A robot's trailing wheel swivels on this vertical pivot, which hangs the wheel's fork from two bearings.

- Fork below: a 2.8 mm hole, 3.3 mm deep, in glass-filled nylon. The joint must hold when the robot is lifted.
- Bearings above: two, each 3 × 6 × 2.5 mm, stacked directly on the fork. Inner rings are 4.1 mm across.
- Above the bearings there is a clear space 5.2 mm across and 0.8 mm high.
- The stem goes in from above, through both bearings.
- Load: 23 N on a wheel 3.5 mm off the swivel axis, or 80 N mm of bending.
- Yearly need: 1,500.

Everything below the head must pass a 3 mm bearing bore, so the knurl that grips the fork is smaller than the shank: 2.83 mm for the 2.8 mm hole. It is 3.5 mm long, so it ends 0.2 mm above the fork, and the full 3 mm shank begins at 3.7 mm. A full shank that began level with the top of the fork would put the taper between them in the mouth of the fork's hole, up to 0.1 mm a side too big for it, and crush the nylon's rim or hold the fork up to 0.2 mm off the bearing. The lower bearing still has 2.1 mm of shank.

The full shank is 4.6 mm long, 0.4 mm less than the height of both bearings. On top, a head 4 mm across and 0.6 mm thick rests on the inner ring alone and stays inside the space above. It carries the fork when the robot is picked up. Standing, the fork pushes on the bearing directly.

Bending is highest in the knurled end: 80 N mm / 2.2 mm³ = 36 MPa, which is little for stainless steel. The stem is turned in one setup from bar, so head and shank run true.

The model, in OpenSCAD:

```openscad
// Castor stem.

$fn = 96;

LEAD_IN = 0.3;
SHAFT_D = 3;
BEARING_W = 2.5;
STEM_KNURL = [2.83, 3.5];  // diameter and length; it ends above the fork, so the taper stays out of the hole
FORK_Z = [20.8, 23.7, 24.1];
STEM_HEAD = [4, 0.6];

STEM_L = FORK_Z[2] - FORK_Z[0] + 2 * BEARING_W;

module stem() {
    r = SHAFT_D / 2;
    head_r = STEM_HEAD[0] / 2;
    head_t = STEM_HEAD[1];
    knurl_r = STEM_KNURL[0] / 2;
    knurl_l = STEM_KNURL[1];

    rotate_extrude()
        polygon([
            [0, 0],
            [knurl_r - LEAD_IN, 0],
            [knurl_r, LEAD_IN],
            [knurl_r, knurl_l],
            [r, knurl_l + 0.2],
            [r, STEM_L],
            [head_r, STEM_L],
            [head_r, STEM_L + head_t],
            [0, STEM_L + head_t]
        ]);
}

stem();
```
